Task: join a bought swivel caster to the nose of a rocking arm on an indoor towing robot. Left and right should share the piece; 300 a year.

Take the caster's swivel axis as the datum. The caster's top plate is 60 mm square and 3 mm thick, has four M6 clearance holes on a 46 mm square, and must sit 10 mm below the nose. The nose is an aluminium bar 26 mm wide and 18 mm high. Its centre line runs fore and aft, 5 mm inboard of the swivel axis, and it covers the caster plate from 22 mm ahead to the rear edge. It can be drilled from below.

The caster carries up to 300 N, and twice that at a threshold. Its wheel trails 25 mm and can point any way. The caster is a wearing part and has to come off from below without disturbing the arm.

The nose is narrower than the caster's screw pattern, so the piece has to spread from a 26 mm bar to a 60 mm square. A flat plate does that. It is laser cut from 10 mm 6061, then tapped, countersunk and anodised.

The 10 mm fill the given height. They also give the caster's four M6 screws a full thread, so the caster unscrews from below on its own.

Two countersunk M6 holes, 24 mm apart on the nose's centre line, hold the pad to the arm. Their heads lie in the face that the caster covers, so the caster plate still seats flat. The pattern is symmetric fore and aft, so the same pad, turned round, fits the other side.

The worst case is the wheel trailing outboard: 600 N at 25 − 8 = 17 mm from the nose's edge. That gives 10,200 / (60 × 100 / 6) = 10 MPa, so strength does not set the thickness.

The part in CadQuery (millimetres):

```python
"""Caster pad, drawn upside down: the nose lies on z = 0 and the caster on z = 10. The origin is on the swivel axis, and x points outboard."""

import cadquery as cq

SIDES = (1, -1)
CORNERS = [(i, j) for i in SIDES for j in SIDES]
CLEAR = {3: 3.4, 4: 4.5, 5: 5.5, 6: 6.6, 8: 9, 10: 11}  # ISO 273, medium
CASTERS = [(i * 168, j * 200) for i, j in CORNERS]
CASTER_PLATE = 60
CASTER_HOLES = 46
ARM_X = 150
ARM_T = 26
ARM_MID = ARM_X + ARM_T / 2
CASTER_PAD_T = 10
NOSE_SCREWS = 24

SUNK = {4: 9.2, 5: 11.4, 6: 13.7, 8: 18.2}  # countersinks for ISO 10642 heads
FRONT_CASTERS = CASTERS[1::2]
CASTER_PAD_SINKS = [(ARM_MID - FRONT_CASTERS[0][0], k * NOSE_SCREWS / 2) for k in SIDES]

result = (
    cq.Workplane("XY")
    .box(CASTER_PLATE, CASTER_PLATE, CASTER_PAD_T, centered=(True, True, False))
    .edges("|Z")
    .fillet(6)
    .faces(">Z")
    .workplane(origin=(0, 0, CASTER_PAD_T))
    .rarray(CASTER_HOLES, CASTER_HOLES, 2, 2)
    .hole(6)
    .faces(">Z")
    .workplane(origin=(0, 0, CASTER_PAD_T))
    .pushPoints(CASTER_PAD_SINKS)
    .cskHole(CLEAR[6], SUNK[6], 90)
)
```
